A nail nipper is locked shut by a part that swings from the end of one handle and catches the other. Its 1.7 mm pin, the datum, sits in a slot 1.6 mm wide. Across the tool, the other handle has a slot 2 mm wide with a ledge from 23.6 to 26.1 mm from the pin. The ledge's underside is 1.2 mm below the pin, its far face is undercut 15°, and the pocket behind it is 2 mm deep. The handles' springs pull the ledge outward with 3 N. On the side of the pin away from the ledge, a 1.4 mm spring wire runs down to 1.8 mm below pin level and presses toward the pin with at least 10 N. The part must snap in as the handles close, release by thumb after a squeeze, and stay put when swung 60° down. It is steam sterilised; yearly need is 20,000.

The part is flat, so it is pierced and blanked from 420 stainless sheet, then hardened because the hook and heel rub. At 1.5 mm thick it has 0.05 mm each side in its slot.

The bar is 6.5 mm deep and gently curved. Its hook rises 1.5 mm behind the ledge and leans 15°, so the pull draws it in. A gap of 0.35 mm lets a squeeze free it. The nose has a 40° ramp, by which the ledge pushes the bar down as the handles close.

The heel has two flats, both 2.5 mm from the pin and 60° apart. The wire lies on one when the bar is across and on the other when it is folded. Between them, the rounded corner lifts the wire about 0.33 mm, which makes the click. Each flat reaches past the pin both ways, so the wire steadies the bar against turning either way. The 1.8 mm eye leaves 1.6 mm of metal to each flat, enough for piercing.

CAD program (FreeCAD, mm):

```python
"""Latch, drawn where it sits on the shut tool.

The origin is the pivot of the jaws, not the latch pin, which is at HINGE. +Y runs toward the tips of the jaws, so the brief's "down" is -Y; the ledge lies toward -X.
"""

import FreeCAD as App
import Part
from FreeCAD import Vector
from math import cos, radians, sin, tan

LENGTH, TIP = 140, 35
LATCH_T = 1.5
LATCH_W = 6.5
LATCH_R = 36
LATCH_CURVE = 10.5
LATCH_STEP = 8.2
HINGE = (12.1, -98.8)
EYE_D = 1.8
HEEL_FLAT = 2.5
HEEL_TOP = 3.5
DETENT = 60
LEDGE_X = (11.5, 14)
LEDGE_Y = -100
UNDERCUT = 15
HOOK_W, HOOK_H, HOOK_TOP, HOOK_NECK, HOOK_PLAY, RAMP = 3.4, 1.5, 1, 2.2, 0.35, 40  # the play lets a squeeze free the undercut


def rounded(corners):
    """A face through corners (x, y, radius)."""
    points = [Vector(x, y, 0) for x, y, radius in corners]
    arcs = []
    for i, (x, y, radius) in enumerate(corners):
        corner = points[i]
        back = (points[i - 1] - corner).normalize()
        ahead = (points[(i + 1) % len(points)] - corner).normalize()
        half = back.getAngle(ahead) / 2
        reach = radius / tan(half)
        middle = corner + (back + ahead).normalize() * (radius / sin(half) - radius)
        arcs.append((corner + back * reach, middle, corner + ahead * reach))

    edges = []
    for arc, following in zip(arcs, arcs[1:] + arcs[:1]):
        edges.append(Part.Arc(*arc).toShape())
        edges.append(Part.LineSegment(arc[2], following[0]).toShape())
    return Part.Face(Part.Wire(edges))


def latch_outline():
    """A curved bar. Its heel has two flats for the spring; each reaches past the pin both ways, and the upright one holds the bar across.
    The ramp of its nose rides under the ledge as the jaws shut, and the undercut hook springs up behind it."""
    heel = Vector(*HINGE, 0) + Vector(HEEL_FLAT, -HEEL_FLAT * tan(radians(DETENT / 2)), 0)
    slope, flat_slope, inside = tan(radians(LATCH_CURVE)), tan(radians(90 - DETENT)), LATCH_R - LATCH_W
    low, high = (TIP - LENGTH + LATCH_R - radius / cos(radians(LATCH_CURVE)) for radius in (LATCH_R, inside))
    belly = (heel.y - low - heel.x * flat_slope) / (slope - flat_slope)
    shoulder, catch, top, under = 1 - LEDGE_X[0], -LEDGE_X[1] - HOOK_PLAY, LEDGE_Y + HOOK_H, LEDGE_Y - HOOK_NECK
    lean, point = tan(radians(UNDERCUT)), top - (HOOK_W - HOOK_TOP) * tan(radians(RAMP))
    upper_edge = [(heel.x, heel.y, 0.4), (heel.x, HINGE[1] + HEEL_TOP, 0.5), (LATCH_STEP, high + LATCH_STEP * slope, 5),
                  (0, high, inside), (shoulder, high - shoulder * slope, 0.8)]
    notch = [(shoulder, LEDGE_Y + 0.3, 0.6), (catch - 0.6 * lean, LEDGE_Y - 0.6, 0.4)]
    hook = [(catch + HOOK_H * lean, top, 0.6), (catch - HOOK_TOP, top, 1), (catch - HOOK_W, point, 0.5), (catch - HOOK_W / 2, under, 1)]
    lower_edge = [(-LATCH_STEP - 1.2, under + 0.5, 0.8), (-LATCH_STEP, low + LATCH_STEP * slope, 0.4), (0, low, LATCH_R), (belly, low + belly * slope, 4)]
    return upper_edge + notch + hook + lower_edge


bar = rounded(latch_outline()).translated(Vector(0, 0, -LATCH_T / 2)).extrude(Vector(0, 0, LATCH_T))
eye = Part.makeCylinder(EYE_D / 2, 2 * LATCH_T, Vector(*HINGE, -LATCH_T))
result = bar.cut(eye)
Part.show(result)
```
